- Holds an optical module's fibre ferrule and guides the MPO plug onto it.
- Datum: ferrule face x=0, x forwards, on the port's axis.
- Plug: housing opening 8.7×5.1, key slot 3.1 wide and 0.7 deep on the lower side; catches at x 8.3.
- Ferrule: 6.4×2.5, 8 long, with a 7×3 flange on the last 2 mm.
- Latch: yoke bears at x −0.8 and is 1.8 thick; two claws, 2.8 high, run forward with inner faces 9.8 apart and flex outward.
- Housing mouth: 13.2×8.1; side grooves 15 wide and 1.9 long at x 2.4, from 4.05 below the axis to a cover 2.6 above.
- Conductive ring: 1 thick at x −4.2, in a 9.6×5.8 saddle.
- Loads: 11.8 N rearwards on the ferrule, 40 N forwards from the latch.
- 0–70 °C; 100,000 a year.

The port needs precise walls and must conduct to the ring round it, so it is a nickel-plated zinc die casting drawn along its axis. The cores meet at the end of the ferrule's land.

That land is 3 mm long, has no draft and leaves 0.03 mm a side, so it sets the ferrule's position. Behind it the bore widens for epoxy, which carries the plug's push: 11.8 N over 52 mm² is 0.23 MPa. The flange seats on the barrel's end.

Two ears, 1.4 mm long, 14.8 mm wide overall and parted by the claws' windows, pass the loads to the housing. They leave 0.25 mm each way in the grooves for setting the port along its axis; epoxy then fills these gaps and carries the loads across.

Side windows 3.6 mm high let the claws through. The 8.2 x 4.4 mm barrel takes yoke and ring, and leaves the ring a 0.75 mm gap in its saddle.

The part in CadQuery (millimetres):

```python
"""Receptacle. MPO adapter: about the port's axis, key slot toward -z. Its ears reach from the mouth's floor to the cover.
Here x runs rearwards, and the ferrule's face lies at x = -61.2."""

import math

import cadquery as cq

SEAM = 7.0
DRAFT = 1
FIT = 0.03
ROOM = 0.15
AXIS, CATCH = 4.4, -69.5
PORT_W, PORT_H, KEY_SLOT_W, KEY_SLOT_H = 8.7, 5.1, 3.1, 0.7
OPTICAL = CATCH + 8.3
MOUTH_H = 8.1
BODY_FRONT, PORT_FLOOR, BODY_REAR, BODY_W = CATCH + 1.7, OPTICAL + 0.1, OPTICAL + 0.8, 10.6
EAR_X = -63.6
EAR_L = 1.4
EAR_HALF = 7.4
BARREL_W, BARREL_H, BARREL_R, LAND, PORT_LEAD = 8.2, 4.4, 1, 3, 0.3  # the ferrule's nose lies in a land without draft
CLAW_TIP = 4.3
CLAW_WINDOW = 3.6
MT_W = 6.4
MT_H = 2.5
MT_L = 8
MT_FLANGE = (2, 7, 3)
KEEPER_X = OPTICAL + MT_L
BARREL_END = KEEPER_X - MT_FLANGE[0]


def span(x0, x1, y0, y1, z0, z1):
    """A block from corner to corner."""
    return cq.Workplane("XY").box(x1 - x0, y1 - y0, z1 - z0, centered=False).translate((x0, y0, z0))


def pair(x0, x1, y0, y1, z0, z1):
    """The same block on both sides."""
    return span(x0, x1, y0, y1, z0, z1).union(span(x0, x1, -y1, -y0, z0, z1))


def rounded(w, h, radius):
    """A rectangle with rounded corners."""
    return cq.Sketch().rect(w, h).vertices().fillet(radius).reset()


def along_port(x, w, h, radius, length, taper=0):
    """A rounded rectangle about the x axis, drawn at x and drawn out along it; a positive taper narrows it."""
    inset = abs(length) * math.tan(math.radians(taper))
    end = rounded(w - 2 * inset, h - 2 * inset, radius - inset)
    return (
        cq.Workplane("YZ", origin=(x, 0, 0))
        .placeSketch(rounded(w, h, radius), end.moved(cq.Location((0, 0, length))))
        .loft(ruled=True)
    )


body_h, depth, split = MOUTH_H - ROOM, PORT_FLOOR - BODY_FRONT, EAR_X + EAR_L / 2
bore = MT_W + 2 * FIT, MT_H + 2 * FIT, 0.05

key_slot = along_port(PORT_FLOOR, KEY_SLOT_W, 2 * KEY_SLOT_H, 0.2, -depth, -DRAFT / 2).translate((0, 0, -PORT_H / 2))

body = (
    along_port(split, BODY_W, body_h, 0.8, BODY_FRONT - split, DRAFT / 2)
    .union(along_port(split, BODY_W, body_h, 0.8, BODY_REAR - split, DRAFT))
    .union(along_port(BODY_REAR, BARREL_W, BARREL_H, BARREL_R, BARREL_END - BODY_REAR, DRAFT))
    .union(span(split - EAR_L, split, -EAR_HALF, EAR_HALF, -MOUTH_H / 2, SEAM - AXIS))
    .cut(along_port(PORT_FLOOR, PORT_W, PORT_H, 0.6, -depth, -DRAFT / 2))
    .cut(along_port(BODY_FRONT + 2 * PORT_LEAD, PORT_W, PORT_H, 0.6, -2 * PORT_LEAD, -25))
    .cut(key_slot)
    # The ferrule's flange seats on the barrel's end; behind the land the bore widens for the epoxy
    .cut(along_port(PORT_FLOOR, *bore, LAND))
    .cut(along_port(PORT_FLOOR + LAND, *bore, BARREL_END - PORT_FLOOR - LAND, -DRAFT))
    .cut(pair(BODY_FRONT, BODY_REAR, CLAW_TIP - 0.1, BODY_W, -CLAW_WINDOW / 2, CLAW_WINDOW / 2))
)

result = body
```
